The coarse focus of a microscope is held by friction, and the user sets how stiffly it turns. We need the part that rubs on the knob's brass hub. Distances are from the hub's flat inner face, which is 32 mm across.

- A fixed sleeve with an M20 x 1 thread runs through. It has one keyway, 4 mm wide, with its floor 8.6 mm from the axis.
- A plastic setting ring on that thread faces the hub at 5 mm, and can be screwed 0.6 mm closer.
- Between ring and part lies a wave spring, 21 x 34 mm, free height 1.7 mm, 63 N/mm. At the 5 mm setting it should press with 44 N.
- The turning hub must not drag the setting ring round.
- It runs dry, and must turn smoothly at small movements.
- Quantity: 600 a year.

The thickness sets the brake. For 44 N the spring must be squeezed by 44/63 = 0.7 mm, to 1.0 mm high, which leaves 4 mm of the 5 for the washer. A 3 mm washer would leave 2 mm, more than the spring's free height, and the brake would do nothing at this setting.

Acetal slides dry on brass without jerking. At a friction of 0.2 and a mean radius of 13.1 mm it gives 0.2 x 44 x 0.0131 = 0.12 N m.

A key 3.7 mm wide reaches into the sleeve's keyway, so the washer slides along but can't turn, and the ring stays where it was set. With the ring fully home the spring gives 82 N and the washer 0.21 N m. That is 23 N on the key. Even if only the 0.3 x 4 mm below the thread's root bears, it is 19 MPa, which acetal stands.

The outside is 34 mm, to carry the whole spring. The bore of 20.4 mm passes over the thread. As a flat shape with one key it is laser cut from 4 mm sheet, which needs no mould at 600 a year.

The part in build123d (millimetres):

```python
"""Thrust washer. Adjustable brake of the coarse knobs; keyed to the sleeve, so that they can't drag the setting ring round"""

from build123d import *

SLEEVE_D = 20
THRUST_D, THRUST_T, KEY_W, KEY_FLOOR = 34, 4, 4, 8.6


def outline(points):
    """A closed outline: (u, v) is a corner, (u, v, r) a rounded one, and (u, v, "arc") a point on an arc between its neighbours."""
    corner = lambda k: points[k % len(points)][:2]
    edges = [Edge.make_three_point_arc(corner(k - 1), corner(k), corner(k + 1)) if p[-1] == "arc" else Edge.make_line(corner(k), corner(k + 1))
             for k, p in enumerate(points) if points[(k + 1) % len(points)][-1] != "arc"]
    with BuildSketch() as sketch:
        add(Face(Wire(edges)))
        for u, v, r in (p for p in points if len(p) == 3 and p[2] not in ("arc", 0)):
            fillet(sketch.vertices().sort_by_distance((u, v, 0))[0], r)
    return sketch.sketch


def oblong(u0, u1, v0, v1, r=0):
    return [(u0, v0, r), (u1, v0, r), (u1, v1, r), (u0, v1, r)]


def block(x0, x1, y0, y1, z0, z1, mode=Mode.ADD):
    with Locations(((x0 + x1) / 2, (y0 + y1) / 2, (z0 + z1) / 2)):
        Box(abs(x1 - x0), abs(y1 - y0), abs(z1 - z0), mode=mode)


def turned(profile, mode=Mode.ADD):
    """Revolves (r, z) points about z."""
    revolve(Plane.XZ * outline(profile), Axis.Z, mode=mode)


d = THRUST_D
thickness = THRUST_T

with BuildPart() as part:
    turned(oblong(SLEEVE_D / 2 + 0.2, d / 2, 0, thickness))
    block(-SLEEVE_D / 2 - 1, -KEY_FLOOR - 0.25, 0.15 - KEY_W / 2, KEY_W / 2 - 0.15, 0, thickness)

result = part.part
```
